Four of these hold a motor together, so we need 12,000 a year. Each one clamps an aluminium flange and housing against a rear plate.

Measure from the seat under the head. The seat lies at the bottom of a 6 mm bore, 4 mm deep, and nothing may stand above that bore because the machine's face closes it. The hole is 3.4 mm across up to 115 mm. From there to 120.5 mm the rear plate has an M3 × 0.5 thread. The tip must stay inside the plate, as a gasket lies flat across the far side.

Each screw should pull with about 1,000 N. The motor can run 90 K above the temperature at which it was assembled. A fitter drives the screws from the front.

At this number, heading and thread rolling waste almost nothing, and 23MnB4 hardens well afterwards.

The head is a standard M3 cap head, 5.5 mm across and 3 mm high with a 2.5 mm socket, so it sits 1 mm below the face. The length is 120 mm. That puts 5 mm of screw in the plate and leaves the tip 0.5 mm short of the gasket.

Only the last 12 mm is threaded. The rest stays at 2.68 mm, the size the thread is rolled from, so no turning is needed and the shank has play in its hole.

Tightening gives 1,000 / 5.03 = 200 MPa in the thread. Over 90 K the aluminium outgrows the steel and adds up to about 1,200 N, for some 440 MPa in all. The screw therefore has to be hardened.

The model, in build123d:

```python
"""Tie screw. A cap screw whose long shank stays at the size that the thread is rolled from."""

import math
from build123d import *

EDGE = 0.3
M3 = 3
M25 = 2.5
CAP_HEADS = {M25: (4.5, 2), M3: (5.5, 2.5)}  # ISO 4762 head and key
TIE_L, TIE_SHANK_D, TIE_THREAD_L = 120, 2.68, 12  # tightened to 0.6 N m


def turns(corners):
    """Where the outline enters and leaves each corner (x, y, size), and the arc's radius, positive to the left. A positive size is a radius, a negative one a chamfer."""
    for before, corner, after in zip(corners[-1:] + corners[:-1], corners, corners[1:] + corners[:1]):
        at, size = Vector(corner[:2]), corner[2] if len(corner) > 2 else 0
        back, on = (Vector(before[:2]) - at).normalized(), (Vector(after[:2]) - at).normalized()
        reach = size / math.tan(math.acos(back.dot(on)) / 2) if size > 0 else -size
        yield at + back * reach, at + on * reach, math.copysign(max(size, 0), on.cross(back).Z)


def outline(corners, plane=Plane.XY):
    with BuildSketch(plane) as sketch:
        with BuildLine():
            bends = list(turns(corners))
            for (start, end, radius), following in zip(bends, bends[1:] + bends[:1]):
                if radius:
                    RadiusArc(start, end, -radius)
                elif (end - start).length > 1e-6:
                    Line(start, end)
                if (following[0] - end).length > 1e-6:
                    Line(end, following[0])
        make_face()
    return sketch.sketch


def half_section(corners):
    """Corners as (radius, z), to be revolved about Z."""
    return outline(corners, Plane.XZ)


def to_axis(profile):
    return half_section([(0, profile[0][1]), *profile, (0, profile[-1][1])])


def make_cap_screw(d, length):
    head, key = CAP_HEADS[d]
    with BuildPart() as screw:
        revolve(to_axis([(d / 2, -length, -EDGE), (d / 2, 0), (head / 2, 0), (head / 2, d, -0.1 * d)]))
        with BuildSketch(Plane.XY.offset(d)):
            RegularPolygon(key / 2, 6, major_radius=False)
        extrude(amount=-d / 2, mode=Mode.SUBTRACT)
    return screw.part


with BuildPart() as screw:
    add(make_cap_screw(M3, TIE_L))
    revolve(half_section([(TIE_SHANK_D / 2, TIE_THREAD_L - TIE_L), (M3, TIE_THREAD_L - TIE_L), (M3, 0), (TIE_SHANK_D / 2, 0, -0.15)]), mode=Mode.SUBTRACT)

result = screw.part
```
